A 60 mm corrugated hose brings a patient table's cables from its column to the electronics box under the top, and this cover has to receive the hose and hide the cables' turn upward. Its datum is the column's axis and the underside of the electronics box, which spans 520 to 905 mm out and 270 mm to each side: four M5 post ends lie 160 mm down, at 630 and 855 mm out and 190 mm off the mid-line, the hose arrives level on the mid-line 106 mm down in a rubber grommet made for a 70 mm hole, and the cables go up through a 60 mm opening 740 mm out. The hose tugs at it as the table rises by 325 mm and shifts 175 mm to either side. It is wiped with disinfectant; 300 are made yearly.

The cables need room to turn from level to upright without a kink. The end wall therefore stands 590 mm from the column's axis, 150 mm before the opening above.

The cover is a vacuum-formed ABS tub with a 3 mm wall, drilled in a jig. It is 162 mm deep: the 70 mm hole for the grommet then has 22 mm of wall left below it, enough to stay stiff when the hose tugs. The floor rests on the posts' ends, and the rim stays 1 mm below the electronics box.

The sides run straight out from the end wall, 264 mm off the mid-line. The whole tub stays within the outline of the box above, so nothing sticks out at knee height.

Edges are rounded to 10 mm and walls drafted by 1.5°, which helps forming and wiping alike. The sides are straight for the same reason: a narrower end, stepping out from 245 to 264 mm, would leave two upright hollow corners that hold dirt. Four M5 screws from below release it for service.

The model, in OpenSCAD:

```openscad
// Lower box, drawn upside down: x runs out from the column's axis, and z runs down from the rim, which lies 1 mm below the electronics box.

$fn = 96;
eps = 0.01;

CLEARANCE = 5.5;  // M5, ISO 273
GRIP = 3;

WALL = 3;
DRAFT = 1.5;
SLOPE = tan(DRAFT);

// straight sides leave no hollow corner to hold dirt
LOWER_BOX_X = [590, 900];
LOWER_BOX_Y = [-264, 264];
LOWER_BOX_R = 20;
LOWER_BOX_POST = 160;
LOWER_PAN_DEPTH = LOWER_BOX_POST + WALL - 1;
LOWER_PAN_EDGE = 10;

BOX_INLET = 105;
HOSE_GROMMET_HOLE = 70;
BOX_SPOTS = [for (x = [630, 855], y = [-190, 190]) [x, y]];

// Half section of a drafted, rounded corner about its own axis; below extends it past the rim.
module corner_profile(r, depth, edge, below = 0) {
    steps = $fn / 4;
    middle = [r - (depth - edge) * SLOPE - edge / cos(DRAFT), depth - edge];
    polygon(concat(
        [[0, -below], [r + below * SLOPE, -below]],
        [for (k = [0:steps])
            let (a = DRAFT + (90 - DRAFT) * k / steps)
            middle + edge * [cos(a), sin(a)]],
        [[0, depth]]
    ));
}

// A cover with a flat top and a rounded edge. With an inset it is the room inside.
module pan_body(inset = 0, below = 0) {
    hull()
        for (x = [LOWER_BOX_X[0] + LOWER_BOX_R, LOWER_BOX_X[1] - LOWER_BOX_R],
             y = [LOWER_BOX_Y[0] + LOWER_BOX_R, LOWER_BOX_Y[1] - LOWER_BOX_R])
            translate([x, y, 0])
                rotate_extrude()
                    corner_profile(LOWER_BOX_R - inset, LOWER_PAN_DEPTH - inset,
                                   LOWER_PAN_EDGE - inset, below);
}

// A place on the cover's drafted wall, at a depth from its rim, with z pointing out.
module on_wall(depth) {
    translate([LOWER_BOX_X[0] + depth * SLOPE, 0, depth])
        rotate([0, DRAFT - 90, 0])
            children();
}

difference() {
    pan_body();
    pan_body(WALL, eps);

    // Clearance holes for the cover screws
    for (spot = BOX_SPOTS)
        translate([spot[0], spot[1], LOWER_PAN_DEPTH - GRIP - 1])
            cylinder(d = CLEARANCE, h = GRIP + 2);

    // Hose grommet
    on_wall(BOX_INLET)
        translate([0, 0, -5])
            cylinder(d = HOSE_GROMMET_HOLE, h = 6);
}
```
